- Closes the underside of a latch and holds up its springs.
- Datum: the middle of a channel in the steel latch body, 19 mm wide and 3 mm deep; the room along it is 60.5 mm. The bench lies 0.5 mm below the channel's mouth, and nothing may touch it.
- Above the channel is a guide opening, 14 mm wide, from y -21 to +17. The solid ends beyond it can be tapped.
- Springs stand on the part at y +9 (Ø9) and y -14 (Ø9.4, with a smaller one inside). Their lower ends must lie 1 mm above the channel's mouth and must not wander.
- Spring force: up to 18 N at +9 and 70 N at -14.
- Taken off for service. 200 a year.

The cover is a flat plate, so I cut it by laser from 3 mm 5052 sheet, mill the spring seats and anodise it. It measures 18 × 60 mm and fills the channel's depth.

Two round seats, Ø9.6 and Ø10, are sunk 2 mm into the upper face. They put the springs' ends 1 mm above the lower face and keep them in place with 0.6 mm of play. The floor left under them is 1 mm; 70 N round a Ø10 edge shears it with only about 2 MPa.

Two countersunk M3 holes at y ±24.5 lie over the solid ends, and their heads stay within the plate. Taking all 88 N in the middle of that 49 mm span, and counting only the 8 mm of full thickness beside the larger seat, bending is 88 × 49 / 4 / 12 = 90 MPa, about half of what this sheet yields at.

The model, in OpenSCAD:

```openscad
// Latch cover.

$fn = 96;
eps = 0.01;

CLEARANCE_M3 = 3.4;  // ISO 273 medium
SUNK_HEAD_D = 6.72;
SMALL_EDGE = 0.25;
ROOT_R = 1.6;
FLANGE_L = 60;
COVER_W = 18;
COVER_T = 3;
COVER_SCREW_Y = 24.5;
JAW_FROM = -7;
JAW_SPRING_Y = 9;
PAWL_FROM = -21;
JAW_SPRING_D = 9;
PAWL_SPRING_D = 9.4;
SPRING_PLAY = 0.6;
SPRING_SEAT_DEPTH = 2;
PAWL_Y = (PAWL_FROM + JAW_FROM) / 2;
// [diameter, [x, y]]
SPRING_SEATS = [
    [JAW_SPRING_D + SPRING_PLAY, [0, JAW_SPRING_Y]],
    [PAWL_SPRING_D + SPRING_PLAY, [0, PAWL_Y]]
];

COVER_SCREWS = [for (way = [-1, 1]) [0, way * COVER_SCREW_Y]];

module rounded_rectangle(width, length, r) {
    offset(r = r)
        square([width - 2 * r, length - 2 * r], center = true);
}

// A hole with a chamfered mouth at z = 0, going down
module plain_hole(d, depth, edge = SMALL_EDGE, lead_angle = 45) {
    rotate_extrude()
        polygon([
            [0, eps],
            [d / 2 + edge, eps],
            [d / 2 + edge, 0],
            [d / 2, -edge / tan(lead_angle)],
            [d / 2, -depth],
            [0, -depth]
        ]);
}

// A through hole with a 90 degree countersink at z = 0, going up
module countersunk_hole(d, head_d, thickness) {
    rotate_extrude()
        polygon([
            [0, -eps],
            [head_d / 2, -eps],
            [head_d / 2, 0],
            [d / 2, (head_d - d) / 2],
            [d / 2, thickness + eps],
            [0, thickness + eps]
        ]);
}

// Shuts the guide and holds the springs' lower ends in its seats
module cover() {
    difference() {
        linear_extrude(COVER_T)
            rounded_rectangle(COVER_W, FLANGE_L, ROOT_R);

        for (place = COVER_SCREWS)
            translate(place)
                countersunk_hole(CLEARANCE_M3, SUNK_HEAD_D, COVER_T);

        for (seat = SPRING_SEATS)
            translate([seat[1][0], seat[1][1], COVER_T])
                plain_hole(seat[0], SPRING_SEAT_DEPTH);
    }
}

cover();
```
